- Needed: a carrier that holds a small magnet on the tail of a motor shaft, facing an angle sensor.
- Datum: rear face of the brake's hub on the same shaft, z = 0, rearward positive. The carrier also keeps that hub from sliding back.
- Steel shaft tail: 7.98 mm across, ends at z = 29, with a flat 0.5 mm deep over its last 5 mm.
- The brake surrounds the shaft up to z = 22, with a 16 mm bore.
- Magnet: 6 mm across, 2.5 thick, magnetised across. Its face belongs at z = 34.5, on the axis within 0.2 mm; the sensor board begins at z = 37.
- Behind the brake, posts leave a free circle of 36 mm.
- 3,500 rpm in both directions, about 110 °C, 3,000 a year.

The magnet's field must reach the sensor and not leak into the shaft, so the hub is non-magnetic. Free-cutting brass suits a small part that is turned and reamed from bar.

Inside the brake the neck is 12 mm across and leaves 2 mm all round. At the brake's rear end it widens to a 15 mm head, which gives the M3 set screw 3.5 mm of wall to thread into. The screw's hole is at z = 26, clear of the brake's rear face and over the shaft's flat.

The 8 mm bore is 29.5 deep, half a millimetre more than the tail needs, so the front face can rest on the brake's hub and hold it. A 1.8 mm web closes the bore. Behind it a pocket of 6.1 x 2.5 takes the magnet flush and leaves a thin gap for adhesive. The magnet ends up 3 mm away from the steel shaft.

The model, in build123d:

```python
"""Encoder hub."""

from build123d import *

LEAD = 0.4
BRAKE_HUB_BORE = 8
CARRIER_D, CARRIER_HEAD_D, CARRIER_NECK_L, CARRIER_L = 12, 15, 23, 34.5
CARRIER_DEPTH, CARRIER_DRILL, SET_SCREW_Z = 29.5, 30.2, 26
TARGET_T = 2.5
TARGET_POCKET_D = 6.1
UP = (Align.CENTER, Align.CENTER, Align.MIN)


def turned(points):
    """A solid of revolution about z from (radius, z) corners."""
    with BuildPart() as part:
        with BuildSketch(Plane.XZ):
            with BuildLine():
                Polyline(*points, close=True)
            make_face()
        revolve(axis=Axis.Z)
    return part.part


def carrier_outline():
    neck, head = CARRIER_D / 2, CARRIER_HEAD_D / 2
    return [(neck - LEAD, 0), (neck, LEAD), (neck, CARRIER_NECK_L - head + neck), (head, CARRIER_NECK_L), (head, CARRIER_L - LEAD), (head - LEAD, CARRIER_L)]


bore, pocket = BRAKE_HUB_BORE / 2, TARGET_POCKET_D / 2
with BuildPart() as hub:
    add(turned([(0, CARRIER_DRILL), (bore - 0.1, CARRIER_DRILL), (bore - 0.1, CARRIER_DEPTH), (bore, CARRIER_DEPTH), (bore, LEAD), (bore + LEAD, 0), *carrier_outline(),
                (pocket, CARRIER_L), (pocket, CARRIER_L - TARGET_T), (0, CARRIER_L - TARGET_T)]))
    with Locations(Location((0, 0, SET_SCREW_Z), (-90, 0, 0))):
        Cylinder(1.5, CARRIER_HEAD_D, align=UP, mode=Mode.SUBTRACT)

result = hub.part
```
